This is the top cover of a sealed tracked robot, and also its load bed. x runs from the centre line, y aft from the drive axis.

The hull's rim is 460 mm wide and runs from y -13 to 724. Beneath the cover, side rails support it outside x ±210, and 30 mm wide cross members at y 185 and 500. A flat bar 396 long will be welded under each end, at y 14 and 698, to hold the gasket down.

- Hull screws: M6 at x ±216, y 22, 356 and 690.
- Camera mast: four M4 from below, on a 60 mm square about x 0, y 118.
- Inside the mast's foot: a socket with M20 thread at x -10 and an antenna with M12 thread at x 19, both at y 118.

The load is 1,200 N, in a case at least 350 mm wide. Rain, -20 to +50 °C. 25 a year.

The worst load is the case standing on one edge midway between the cross members, which leave 285 mm clear. In 4 mm sheet, 1,200 x 285 / 4 N mm over a 350 mm width gives 92 MPa. 5052-H32 yields at roughly 160, so it holds, though it sags about 4 mm. Thinner sheet would sag more; folded edges would get in the way of the gasket and the load.

The cover is therefore one flat laser-cut blank, 460 x 737 mm, flush with the hull all round, with 2 mm corners. The same alloy takes the welded end bars.

All openings are cut in the same pass: six of 6.6 mm for the hull's M6 screws, four of 4.5 mm for the mast, 20.5 mm for the socket and 12.5 mm for the antenna. The last two lie within the mast's foot, so the mast shelters them.

The model, in FreeCAD:

```python
"""Lid."""

import FreeCAD as App
import Part
from FreeCAD import Vector

SIDES = (-1, 1)
CLEARANCE = {3: 3.4, 4: 4.5, 5: 5.5, 6: 6.6, 8: 9, 10: 11}
PANEL_HOLE = {thread: thread + 0.5 for thread in (12, 20, 22)}
HULL_X = 230
LID_T = 4
LID_FRONT, LID_REAR = -13, 724
LID_SCREWS = [(side * 216, y) for side in SIDES for y in (22, 356, 690)]
MAST_Y = 118
MAST_HOLES = 60
HEAD_SOCKET_X = -10
MAST_ANTENNA_X = 19


def corners_of(width, length, x=0, y=0):
    return [(x + i * width / 2, y + j * length / 2) for i in SIDES for j in SIDES]


MAST_SCREWS = corners_of(MAST_HOLES, MAST_HOLES, y=MAST_Y)

lid = Part.makeBox(2 * HULL_X, LID_REAR - LID_FRONT, LID_T, Vector(-HULL_X, LID_FRONT, 0))
lid = lid.makeFillet(2, [e for e in lid.Edges if e.BoundBox.ZLength > LID_T / 2])

holes = []
for places, diameter in ((LID_SCREWS, CLEARANCE[6]), (MAST_SCREWS, CLEARANCE[4]), ([(HEAD_SOCKET_X, MAST_Y)], PANEL_HOLE[20]), ([(MAST_ANTENNA_X, MAST_Y)], PANEL_HOLE[12])):
    for x, y in places:
        holes.append(Part.makeCylinder(diameter / 2, LID_T + 2, Vector(x, y, -1)))

result = lid.cut(holes)
Part.show(result)
```
